- Moving table of a slide: joins four guide blocks and a ball nut to the load. Sizes in mm: x from its middle, rearward; y from the centre; z from the bed.
- Guide blocks: centres (±20, ±27), 20 wide, tops z 26, each with four M3 threads, 3 deep, 16 × 15 apart.
- Nut: axis z 25, body 28 × 37, flange 32 wide, 40 high and 10 thick, seated at x −34.5 from the front, four M4 at y ±11, 15.5 above and below the axis. It must find the screw's axis itself.
- Load: M4 at x ±16, ±32, y ±39; 4 mm pins at x 0.
- Fixed cover: crown z 48.3; lips at y 32.3 to 33.7 down to z 40.4; underside between them z 46 out to y ±22, falling to z 45 at the lips.
- Base: floor z 4, channel 36 wide up to z 17; walls 76.4 apart from z 26 to their tops at z 30.
- With the rear stop, a ring 30 outside and 20 inside round the screw, squeezed 3 mm, a fixed block enters: 32 wide to x 7.5, 40 wide to x 38.5.
- Flag: two M2, 14 apart, z 45.4, on the −y side.
- 30 kg; 5.9 kN crash. 400 a year.

The load sits outside the cover and the drive inside it, so the section is a body with two wings. It is constant along x, which suits an extrusion: 6063-T6, sawn to 81 mm, machined and anodised.

The wings are 7 mm wide and centred on the load's holes. Their tops, at z 49.5, clear the crown by 1.2 mm. Grooves beside them, with the floor at z 39.3, pass the cover's lips.

Below, a keel 33.8 mm wide fits between the guide blocks with 0.1 mm each side and surrounds the nut. The nut's bore is 28.2 mm, so it can centre on the screw before its flange is tightened.

The sixteen guide screws seat at z 35.5. With M3 × 12 that leaves 2.5 mm in the 3 mm threads. The outer counterbores cut scallops in the wings.

At the rear a fork, 34 mm wide and 42 mm over the last 3 mm, passes the fixed block with 1 mm each side. Its root is flush with the nut's end, so both meet the rear stop.

CAD program (CadQuery, mm):

```python
"""Carriage."""

import math
import cadquery as cq

WIDTH = 85
SIDE = WIDTH / 2
AXIS_Z = 25  # screw and motor
BUFFER_GIVE = 3  # room to squeeze the rear stop; an unbraked crash at full speed and load (4.7 J) squeezes it 2.1 mm, with 5.9 kN
LEAD_IN = 0.5  # chamfer of seats, bores and spigots
PITCH = {2: 0.4, 2.5: 0.45, 3: 0.5, 4: 0.7, 5: 0.8}  # ISO coarse
M3_CLEAR = 3.4
M3_SINK = 6
DRILL_POINT = 140
SEAT_Z = 16  # the base's seat for the guide rails
LOCATING_D, LOCATING_DEPTH = 4, 6  # 4 H7 for ISO 2338 pins, in the base and the wings
RAIL_Y = 27
GUIDE_H = 10
GUIDE_BX = 16
GUIDE_BY = 15
GUIDE_X = 20  # from the carriage's middle
CARRIAGE_L = 81
WING_W, WING_Z0, WING_TOP = 7, 33.5, 49.5
WING_Y = SIDE - WING_W / 2
DECK_Z = 39.3
LEG_Y, LEG_Z = 37.2, SEAT_Z + GUIDE_H
KEEL_HALF, KEEL_Z, KEEL_CHAMFER = 16.9, 5.5, 3  # pilots between the guide blocks
HUMP_HALF, HUMP_Z = 31, 44  # the cover's lips run in the grooves beside it
FLANGE_X = -34.5  # floor of the recess in the front, on which the nut's flange seats
FORK_HALF = 17  # of that recess, and of the fork that passes round the fixed block
MOUTH_HALF = 21  # the fork widens to pass the block's shoulders while the rear stop is squeezed
NUT_SEAT_D = 28.2  # the nut finds the screw's axis before its flange is tightened from the base's open front
LOAD_HOLE_X, LOAD_THREAD = (-32, -16, 16, 32), 8
GUIDE_SCREWS = [(end * GUIDE_X + a * GUIDE_BX / 2, side * RAIL_Y + b * GUIDE_BY / 2) for side in (-1, 1) for end in (-1, 1) for a in (-1, 1) for b in (-1, 1)]
GUIDE_SCREW_Z = 35.5
NUT_L = 47
NUT_FLANGE_T = 10
NUT_SCREWS = [(a * 11, b * 15.5) for a in (-1, 1) for b in (-1, 1)]
NUT_THREAD = 7.5
FORK_X = FLANGE_X + NUT_L - NUT_FLANGE_T  # the fork's root is flush with the nut's end, and both meet the rear stop
FLAG_Z = 45.4
FLAG_PITCH = 14
FLAG_THREAD = 4
FROM_X = (False, True, False)


def core_d(d):
    """Tap drill."""
    return round(d - PITCH[d], 2)


def core_depth(d, thread):
    """Full-diameter depth of the tap drill."""
    return thread + 2 * PITCH[d]


def point_length(d):
    return d / 2 / math.tan(math.radians(DRILL_POINT / 2))


def turned(*profile):
    """A solid of revolution about z, from (radius, z) corners."""
    return cq.Workplane("XZ").polyline(profile).close().revolve(360, (0, 0, 0), (0, 1, 0)).val()


def tapped_hole(d, thread):
    """The room of a blind tapped hole, from z = 0 down."""
    r, deep = core_d(d) / 2, core_depth(d, thread)
    return turned((0, 0), (0, -deep - point_length(2 * r)), (r, -deep), (r, -thread), (d / 2, -thread), (d / 2, 0))


def seat(d, depth, lead=LEAD_IN):
    """The room of a flat-bottomed bore with its lead-in, from z = 0 down."""
    return turned((0, 0), (0, -depth), (d / 2, -depth), (d / 2, -lead), (d / 2 + lead, 0))


def dowel_hole(d, depth):
    """The room of a blind hole reamed to depth, with the drilled end below it."""
    r = round(d) / 2 - 0.1
    return turned((0, 0), (0, -depth - 1 - point_length(2 * r)), (r, -depth - 1), (r, -depth), (d / 2, -depth), (d / 2, -0.3), (d / 2 + 0.3, 0))


def placed(room, face, points):
    """The room of a hole at each of these points of a workplane."""
    return face.pushPoints(points).eachpoint(lambda loc: room.moved(loc), True)


def both_sides(half):
    """Closes a half outline, which runs upward on the +y side, by its mirror image."""
    return [*half, *[(-y, z) for y, z in reversed(half)]]


def corners(body, *points):
    """The lengthwise edges of a body at these (y, z), on either side."""
    return body.edges("|X").filter(lambda e: any(math.dist((abs(e.Center().y), e.Center().z), p) < 0.01 for p in points))


def carriage_section(stock=0):
    """As finished; with stock on wing tops, block seats and keel, as extruded."""
    keel, inner = KEEL_HALF + stock, SIDE - WING_W
    half = [(keel, KEEL_Z), (keel, LEG_Z - stock), (LEG_Y, LEG_Z - stock), (LEG_Y, WING_Z0), (SIDE, WING_Z0), (SIDE, WING_TOP + stock),
            (inner, WING_TOP + stock), (inner, DECK_Z), (HUMP_HALF, DECK_Z), (HUMP_HALF, HUMP_Z)]
    section = cq.Workplane("YZ").polyline(both_sides(half)).close().extrude(CARRIAGE_L / 2, both=True)
    section = corners(section, half[0]).chamfer(KEEL_CHAMFER + stock)
    return corners(section, half[3], half[4], half[7], half[8], half[9]).fillet(0.4)


front = cq.Workplane("ZY", origin=(FLANGE_X, 0, AXIS_Z))
top = cq.Workplane("XY", origin=(0, 0, WING_TOP))
flag_side = cq.Workplane("XZ", origin=(0, -SIDE, FLAG_Z))

carriage = carriage_section()
for x in (FORK_X, FLANGE_X - CARRIAGE_L):
    carriage = carriage.cut(cq.Workplane("XY", origin=(x, 0, 0)).box(CARRIAGE_L, 2 * FORK_HALF, WING_TOP, centered=FROM_X))
carriage = carriage.cut(
    cq.Workplane("XY", origin=(CARRIAGE_L / 2 - BUFFER_GIVE, 0, 0)).box(BUFFER_GIVE, 2 * MOUTH_HALF, WING_TOP, centered=FROM_X)
)
carriage = carriage.cut(placed(seat(NUT_SEAT_D, CARRIAGE_L), front, [(0, 0)]))
carriage = carriage.cut(placed(tapped_hole(4, NUT_THREAD), front, [(z, y) for y, z in NUT_SCREWS]))
carriage = (  # the outer counterbores scallop the wings
    carriage.copyWorkplane(top)
    .pushPoints(GUIDE_SCREWS)
    .cboreHole(M3_CLEAR, M3_SINK, WING_TOP - GUIDE_SCREW_Z, WING_TOP - LEG_Z)
)
carriage = carriage.cut(  # the inner ones open into the fork
    cq.Workplane("XY", origin=(0, 0, GUIDE_SCREW_Z))
    .pushPoints([(x, 0) for x in sorted({x for x, y in GUIDE_SCREWS if x > FORK_X})])
    .rect(M3_SINK, 2 * RAIL_Y - GUIDE_BY)
    .extrude(WING_TOP)
)
carriage = carriage.cut(placed(tapped_hole(4, LOAD_THREAD), top, [(x, side * WING_Y) for x in LOAD_HOLE_X for side in (-1, 1)]))
carriage = carriage.cut(placed(dowel_hole(LOCATING_D, LOCATING_DEPTH), top, [(0, side * WING_Y) for side in (-1, 1)]))
carriage = carriage.cut(placed(tapped_hole(2, FLAG_THREAD), flag_side, [(end * FLAG_PITCH / 2, 0) for end in (-1, 1)]))

result = carriage
```
